Tie together the tops of a lift truck's two mast uprights and carry its sensor head. From the mast's centre, x forward: each upright has M8 threads at x ±37, y ±187 mm. A 20 mm guide rod comes up at x 33, y 0 and must be steadied sideways but free lengthways. Lifting gear rises to 4 mm below the uprights' tops. On top stand a lidar bracket (two M6 at x -32, y ±30) and two corner lamps (M4 at x -20, y ±201 and x -96, y ±148). Cables pass at x 57, y ±182, through 25 mm. Upright cheeks for the head's cover are welded on at y ±207, from x 58 forward, and tabs 28 mm wide hang at y ±140, x 52 to 60. It sits indoors under a cover; 300 a year.

With only 4 mm over the lifting gear, nothing may hang below the plate there, so I keep it flat. I take 12 mm S355: stiff enough without ribs, and deep enough to hold the M6 and M4 threads without nuts.

The plate is laser-cut, 193 long and 415 wide, so its sides meet the cheeks for welding. The rear corners have a 45 mm radius, and the front edge steps back in the middle. Four 9 mm holes take the M8 screws into the uprights.

The guide rod gets a hole of 20.5. That steadies it within a quarter of a millimetre a side, yet lets it slide, so the plate never loads it endways. Cheeks and tabs are welded on before powder coating.

CAD program (CadQuery, mm):

```python
"""Mast top. The mast's centre is at x = 217, y = 0; z is up from the floor, and the uprights end at z = 1792."""

import math
import cadquery as cq

SIDES = (-1, 1)  # right, left
CLEAR = {3: 3.4, 4: 4.5, 5: 5.5, 6: 6.6, 8: 9, 10: 11, 12: 13.5}  # ISO 273, medium
WALL = 3
DRAFT_ANGLE = 1.2  # on the thermoformed walls
DRAFT = math.tan(math.radians(DRAFT_ANGLE))
CORNER_R = 45  # inside of the covers: corner
TAB_T = 1.5
HEAD_X = (105, 297, 372)
HEAD_HALF = 220
BULK_X = (262, 282)
MAST_X, MAST_HALF, MAST_TOP, CHANNEL = 217, 195, 1792, (90, 40, 14)  # channel: depth, flange, wall
MAST_PLATE_T = 12
DUCT_WAY = (274, 182)
GUIDE_X = 250
GUIDE_BORE = 20.5
MAST_PLATE_TOP = MAST_TOP + MAST_PLATE_T


def both_v(points):
    return [*points, *[(x, -y) for x, y in reversed(points)]]


HEAD_CORNER = (HEAD_X[0] + WALL + CORNER_R + 0.6, HEAD_HALF - (HEAD_X[1] - HEAD_X[0] - CORNER_R) * DRAFT - WALL - CORNER_R - 0.5)
LAMP_HOLES = ((-43, 33), (33, -20))
LAMP_SCREWS = [(HEAD_CORNER[0] - x, s * (HEAD_CORNER[1] + y)) for s in SIDES for x, y in LAMP_HOLES]
HEAD_SPOTS = [(HEAD_X[1] - 10, z) for z in (1731, 1847)]
HEAD_CHEEK_Y = HEAD_HALF - WALL - TAB_T - (HEAD_X[1] - HEAD_SPOTS[0][0]) * DRAFT
LIDAR_BRACKET_SCREWS = [(185, s * 30) for s in SIDES]
MAST_SEATS = [(MAST_X + e * (CHANNEL[0] - CHANNEL[2] - 2) / 2, s * (MAST_HALF - CHANNEL[2] / 2 - 1)) for s in SIDES for e in SIDES]

plate = (
    cq.Workplane("XY", origin=(0, 0, MAST_TOP))
    .polyline(both_v([(HEAD_X[0] + 7, HEAD_CHEEK_Y - 8), (HEAD_X[1] + 8, HEAD_CHEEK_Y - 8), (HEAD_X[1] + 8, 150), (BULK_X[1], 130)]))
    .close()
    .extrude(MAST_PLATE_T)
)
plate = plate.edges("|Z").edges("<X").fillet(CORNER_R)

# the corners of the notch
plate = (
    plate.edges("|Z")
    .edges(cq.selectors.BoxSelector((BULK_X[1] - 1, -151, MAST_TOP), (HEAD_X[1] + 9, 151, MAST_PLATE_TOP)))
    .fillet(8)
)

plate = (
    plate.faces(">Z")
    .workplane(origin=(0, 0, MAST_PLATE_TOP))
    .pushPoints(MAST_SEATS)
    .hole(CLEAR[8])
    .pushPoints([(GUIDE_X, 0)])
    .hole(GUIDE_BORE)
    .pushPoints(LAMP_SCREWS)
    .hole(4)
    .pushPoints(LIDAR_BRACKET_SCREWS)
    .hole(6)
    .pushPoints([(DUCT_WAY[0], s * DUCT_WAY[1]) for s in SIDES])
    .hole(25)
)

result = plate
```
